- Folding carrying handle of a pool robot's debris basket.
- It lies inside the basket's collar, 195.6 x 134.6 mm inside, on a ledge, and folds flat to either end: 180° of swing.
- Pivots: a 3.2 mm hole through each of the collar's 2 mm side walls, midway along them and 4 mm above the ledge, for 3 mm grooved pins 8 mm long.
- The collar's top is at least 14 mm above the ledge, and a lid closes over it.
- Lifts 3 kg of wet debris plus the basket, 31 N, by the middle, with a whole hand.
- Chlorinated water.
- 20,000 a year.

The danger isn't breakage. As the grip bar bends, its legs swing inward and draw the pins out of walls only 2 mm thick. So the bar is made for stiffness: an I-section 18 mm deep and 8 mm wide, with 2.5 mm flanges and web, I = 2,900 mm⁴. At 31 N over 183 mm its ends turn by FL²/16EI = 0.0037 rad, with E = 6 GPa. On 58 mm legs that moves each pin 0.22 mm. The walls also pull on the pins about 4.4 mm outside the middle of the legs, and 15.5 N there bends each leg in by ML²/2EI = 0.1 mm more, with L = 49 mm and I = 144 mm⁴. That leaves about 1.7 mm in each wall while the bail hangs centred. But it has 0.4 mm of play at each side, so under load it can slide 0.7 mm until one leg touches its wall. The other pin then still keeps 1 mm. With 4 mm legs and a 14 mm bar, each pin would move 0.7 mm and the bail could slide 1.1 mm: the other pin would keep only 0.2 mm, less than its chamfer, and could slip out. Plain PP would bend several times as far, hence 30% glass.

The legs are 6 mm thick, with round ends at the pivots so that they turn on the ledge. Their 2.95 mm holes grip the grooved pins, which are pressed in from inside until they lie 0.6 mm below the legs' inner faces; only then do they reach right through the walls. Folded, the bail is 8 mm high and stays under the lid; raised, it leaves 48 mm for the hand. It is moulded flat and parted at mid-height, so both halves of the tool core the I-section.

CAD program (CadQuery, mm):

```python
"""Bail. The basket's folding handle, about its pivots. Its bar is an I-beam, to keep the pins from being drawn out of the basket's walls."""

from math import radians, tan
import cadquery as cq

SKIN = 2.5  # flanges and web of the bar
PIN_SEAT = 2.95
BASKET_W = 200
BASKET_L = 139
BASKET_WALL = 2
BAIL_W, BAIL_H, BAIL_GRIP = 6, 8, 18


def slope(height, angle):
    return height * tan(radians(angle))


def block(width, length, radius, height, draft):
    """A drafted block with round corners that stands on the XY plane."""
    less = slope(height, draft)
    bottom = cq.Sketch().rect(width, length).vertices().fillet(radius)
    top = cq.Sketch().rect(width - 2 * less, length - 2 * less).vertices().fillet(radius - less)
    return (
        cq.Workplane("XY")
        .placeSketch(bottom, top.moved(cq.Location(cq.Vector(0, 0, height))))
        .loft(ruled=True)
    )


half, reach = BASKET_W / 2 - BASKET_WALL - 0.6, BASKET_L / 2 - BASKET_WALL - 0.8

# upper half of the frame, with the hollow of the I-beam
bail = (
    block(2 * half, 2 * reach, 5, BAIL_H / 2, 1)
    .cut(block(2 * (half - BAIL_W), 2 * (reach - BAIL_GRIP), 6, BAIL_H / 2, -1))
    .cut(
        block(2 * (half - BAIL_W), BAIL_GRIP - 2 * SKIN, 2, BAIL_H / 2, -1)
        .translate((0, reach - BAIL_GRIP / 2, SKIN / 2))
    )
)
bail = bail.mirror("XY", union=True)

# side profile: round ends about the pivots, with the pin seats
profile = (
    cq.Workplane("YZ")
    .moveTo(reach / 2 + 2, 0)
    .slot2D(reach + 4 + BAIL_H, BAIL_H)
    .moveTo(0, 0)
    .circle(PIN_SEAT / 2)
    .extrude(half + 1, both=True)
)

result = bail.intersect(profile)
```
